This piece rises 60 mm with the turntable of a rack-lifting vehicle, 200 a year, for dusty halls, and bears 4.2 kN, of which the rack's 3.9 kN may lie 80 mm off centre. From its middle (x forward, y left), four lift nuts bear from below at (±100, ±140), each with M5 threads on a 42 mm circle and a grease inlet in its flange, 19.5 mm further out in y; the piece must lift off over 27 mm caps on their screws. Guide rods with 16 mm spigots hang at (±33, ±135); a bearing ring of 146 mm bore lies on top, with eight M8 threads on a 172 mm circle, the first on x, and 8 mm dowels at 22.5 and 202.5 degrees; its gearbox hangs at (138.6, −80) with a 40 mm pilot and four M5 threads on a 52 mm circle, the first at 39 degrees from x. About the same axis a pinion guard of 38 mm radius stands on top, its three M5 screws at 75, −15 and −105 degrees and its two 5 mm dowels at 15 and −75 degrees, all on a 60 mm circle. A camera looks up through the middle, on a tray with three M4 posts on a 135 mm circle, the first at 75 degrees. An M8 x 1 sensor for the turntable's zero screws in at (0, 148.5), and a vane for the lift's limit sensors hangs from M4 screws at (22, −92) and (36, −92). The opening round this piece in the vehicle's shells is 292 x 352 mm, widening to x = 199 beside the gearbox, with notches 20 mm wide at x = ±100 that run out to y = ±186 for the grease nipples.

Nearly every neighbour meets one of two parallel faces, so this is a plate: 19.05 mm 6061, laser-cut to 264 x 342 mm with a lobe for the gearbox. Its bores and dowel seats are then milled from the underside in one set-up, which keeps rods and gearbox true to the bearing.

The weakest section crosses the 124 mm camera hole, where 122 mm of width remains. With the rack off centre, one pair of nuts takes 3.2 kN at a lever of about 85 mm. That gives 37 MPa, without counting the bearing ring's help.

Nut holes are 5.8 mm for M5, so each nut finds its own screw's axis before it is tightened. The 30 mm holes let the plate off over the caps.

One ring dowel enters a round hole, the other a slot 10 mm long that points at it. Together they fix position and angle without needing an exact dowel distance.

Grease enters at threads in the short edges and runs through drilled ways down to the nuts.

The part in CadQuery (millimetres):

```python
"""Carriage."""

import math
import cadquery as cq

CLEAR = {2.5: 2.9, 3: 3.4, 4: 4.5, 5: 5.5, 6: 6.6, 8: 9}  # clearance holes
CORE = {2.5: 2.05, 3: 2.5, 4: 3.3, 5: 4.2, 6: 5, 8: 6.8}  # tap drills
EDGE = 0.5  # lead-in chamfers and broken edges
SLIP = 0.03
DOWEL_D = 5
ANGLE_PILOT = 40
ANGLE_PCD = 52
SCREW_AT = (100, 140)
CARRIAGE_T = 19.05
CARRIAGE = (264, 342)
CARRIAGE_R = 28
CARRIAGE_HOLE = 124
NUT_PCD = 42
GREASE_D = 2.5
GREASE_R = 19.5
NIPPLE_THREAD = (7, 12)  # with the lift up, the nipples stand above the shells
NUT_FLOAT = 5.8  # the carriage's holes for a nut's screws: the nut has no pilot, and finds its own screw's axis
CAP_WAY = 30
GUIDE_AT = (33, 135)
ROD_SPIGOT = (16, 18)
SENSOR_D = 8
VANE_SCREWS = [(22, -92), (36, -92)]
MODULE = 2
RING_TEETH = 140
PINION_TEETH = 20
PINION_ANGLE = -30
INNER_PCD = 172
RING_DOWEL_D, RING_DOWEL_TURN, TURN_LEAN = 8, 22.5, -6  # the slewing drive is set askew, so that its motor passes the front left nut
RING_DOWEL_SLOT = 10
PINION_AT = tuple(MODULE * (RING_TEETH + PINION_TEETH) / 2 * f(math.radians(PINION_ANGLE)) for f in (math.cos, math.sin))
GUARD_R = 38
GUARD_PCD = 60
GUARD_SCREW_TURNS = (105, 15, -75)
GUARD_DOWEL_TURNS = (45, -45)
ZERO_AT = (0, 148.5)
CAMERA_POST_R = 67.5


def polar(r, count, turn=0, at=(0, 0)):
    return [(at[0] + r * math.cos(a), at[1] + r * math.sin(a)) for a in (math.radians(turn + 360 * k / count) for k in range(count))]


def rectangle(dx, dy, at=(0, 0)):
    return [(at[0] + i * dx / 2, at[1] + j * dy / 2) for i, j in ((-1, -1), (1, -1), (1, 1), (-1, 1))]


def bore(body, points, d, deep):
    """Holes in the body, from its underside up."""
    return body.cut(cq.Workplane("XY").pushPoints(points).circle(d / 2).extrude(deep))


def blind(d, deep, drilled):
    """A blind tapped hole along -Y: the thread, and the tap drill's hole with its point beyond it."""
    r = CORE[d] / 2
    profile = [(0, 0), (d / 2, 0), (d / 2, -deep), (r, -deep), (r, -drilled), (0, -drilled - 0.6 * r)]
    return cq.Workplane("XY").polyline(profile).close().revolve(360, (0, 0, 0), (0, 1, 0))


STATIONS, GUIDES = rectangle(2 * SCREW_AT[0], 2 * SCREW_AT[1]), rectangle(2 * GUIDE_AT[0], 2 * GUIDE_AT[1])
NUT_HOLES = polar(NUT_PCD / 2, 4, 45)
INNER_SCREWS, RING_DOWELS, CAMERA_POSTS = polar(INNER_PCD / 2, 8), polar(INNER_PCD / 2, 2, RING_DOWEL_TURN), polar(CAMERA_POST_R, 3, 75)
NUT_SCREWS, TURN_SCREWS = [(x + i, y + j) for x, y in STATIONS for i, j in NUT_HOLES], polar(ANGLE_PCD / 2, 4, 45 + TURN_LEAN, PINION_AT)
TURN_SINK = (10, 6)
GUARD_SCREWS, GUARD_DOWELS = (
    [polar(GUARD_PCD / 2, 1, turn + PINION_ANGLE, PINION_AT)[0] for turn in turns] for turns in (GUARD_SCREW_TURNS, GUARD_DOWEL_TURNS)
)
GREASE_WAYS = [(x, y + math.copysign(GREASE_R, y)) for x, y in STATIONS]
RING_DOWEL_SEAT = RING_DOWEL_D + SLIP

TOP = cq.Workplane("XY", origin=(0, 0, CARRIAGE_T))
UNDERSIDE = cq.Workplane(cq.Plane(origin=(0, 0, 0), xDir=(1, 0, 0), normal=(0, 0, -1)))  # its y runs along -Y

# the plate, with a lobe for the pinion
(x, y), (px, py), lobe = (v / 2 for v in CARRIAGE), PINION_AT, GUARD_R
corners = [
    (-x, -y, CARRIAGE_R),
    (x, -y, CARRIAGE_R),
    (x, py - lobe, 8),
    (px + lobe, py - lobe, 20),
    (px + lobe, py + lobe, 20),
    (x, py + 2 * lobe, CARRIAGE_R),
    (x, y, CARRIAGE_R),
    (-x, y, CARRIAGE_R),
]
carriage = cq.Workplane("XY").polyline([c[:2] for c in corners]).close().extrude(CARRIAGE_T)
for cx, cy, r in corners:
    carriage = carriage.edges(cq.selectors.NearestToPointSelector((cx, cy, CARRIAGE_T / 2))).fillet(r)

# plain through holes
for points, d in [([(0, 0)], CARRIAGE_HOLE), (INNER_SCREWS, CLEAR[8]), (NUT_SCREWS, NUT_FLOAT), (GUARD_SCREWS, 5), (GUARD_DOWELS, DOWEL_D),
                  (CAMERA_POSTS + VANE_SCREWS, 4), ([ZERO_AT], SENSOR_D)]:
    carriage = bore(carriage, points, d, CARRIAGE_T)

# holes with a lead-in from below
for points, d in [(STATIONS, CAP_WAY), (GUIDES, ROD_SPIGOT[0]), ([PINION_AT], ANGLE_PILOT)]:
    carriage = carriage.copyWorkplane(UNDERSIDE).pushPoints([(hx, -hy) for hx, hy in points]).cskHole(d, d + 2 * EDGE, 90)

# the ring's dowels: a hole and a slot, with lead-ins from above
carriage = carriage.copyWorkplane(TOP).pushPoints(RING_DOWELS[:1]).cskHole(RING_DOWEL_SEAT, RING_DOWEL_SEAT + 2 * EDGE, 90)
sx, sy = RING_DOWELS[1]
carriage = carriage.cut(
    cq.Workplane("XY").center(sx, sy).slot2D(RING_DOWEL_SLOT, RING_DOWEL_SEAT, RING_DOWEL_TURN).extrude(CARRIAGE_T)
)
reach = RING_DOWEL_SLOT
carriage = carriage.edges(
    cq.selectors.BoxSelector((sx - reach, sy - reach, CARRIAGE_T - 0.1), (sx + reach, sy + reach, CARRIAGE_T + 0.1))
).chamfer(EDGE)

# the slewing drive's screws
carriage = carriage.copyWorkplane(TOP).pushPoints(TURN_SCREWS).cboreHole(CLEAR[5], *TURN_SINK)

# grease nipples in the front and back edges, and the ways to the nuts
nipple = blind(6, *NIPPLE_THREAD)
for nx, ny in STATIONS:
    carriage = carriage.cut(
        nipple.rotate((0, 0, 0), (0, 0, 1), 0 if ny > 0 else 180).translate((nx, math.copysign(CARRIAGE[1] / 2, ny), CARRIAGE_T / 2))
    )
carriage = bore(carriage, GREASE_WAYS, GREASE_D, CARRIAGE_T / 2)

result = carriage
```
